Inside a welded box beam, clear opening 426 mm wide and 446 mm high, this part keeps the section square; one stands every 700 mm. Two guide rails on the beam's front wall, 125 and 415 mm above its underside, carry a 7 kN load that hangs 340 mm in front of the wall, so the upper rail pulls and the lower one pushes with about 8 kN. The beam's plates are joined by long welds in the corners, and the yearly need is 140.

The pull and push of the rails would bend the front wall and turn the rectangle into a lozenge. A plate across the section takes both forces in its own plane, where it is stiff.

I cut it by laser from 10 mm S235, 426 x 446 mm, so it also sets the distance between the beam's plates during welding. Its corners are rounded to 30 mm and stay clear of the long corner welds.

The middle of the plate does little work, so a 240 mm hole removes 3.6 kg and leaves 11.3 kg. The frame that remains is 93 mm wide at the sides and 103 mm at top and bottom. It needs no machining, and is welded in before the box is closed.

The part in build123d (millimetres):

```python
"""Beam diaphragm."""

from build123d import *

MIDDLE = (0, 0)
BEAM_H = 470
BEAM_D = 450
BEAM_T = 12
DIAPHRAGM_T = 10
DIAPHRAGM_BORE = 240


def slab(width, depth, thickness, radius=0, centre=MIDDLE, bore=0, z=0, mode=Mode.ADD):
    with BuildSketch(Plane.XY.offset(z)) as outline:
        with Locations(centre):
            RectangleRounded(width, depth, radius) if radius else Rectangle(width, depth)
            if bore:
                Circle(bore / 2, mode=Mode.SUBTRACT)
    extrude(outline.sketch, thickness, mode=mode)


with BuildPart() as part:
    slab(BEAM_D - 2 * BEAM_T, BEAM_H - 2 * BEAM_T, DIAPHRAGM_T, radius=30, bore=DIAPHRAGM_BORE)

result = part.part
```
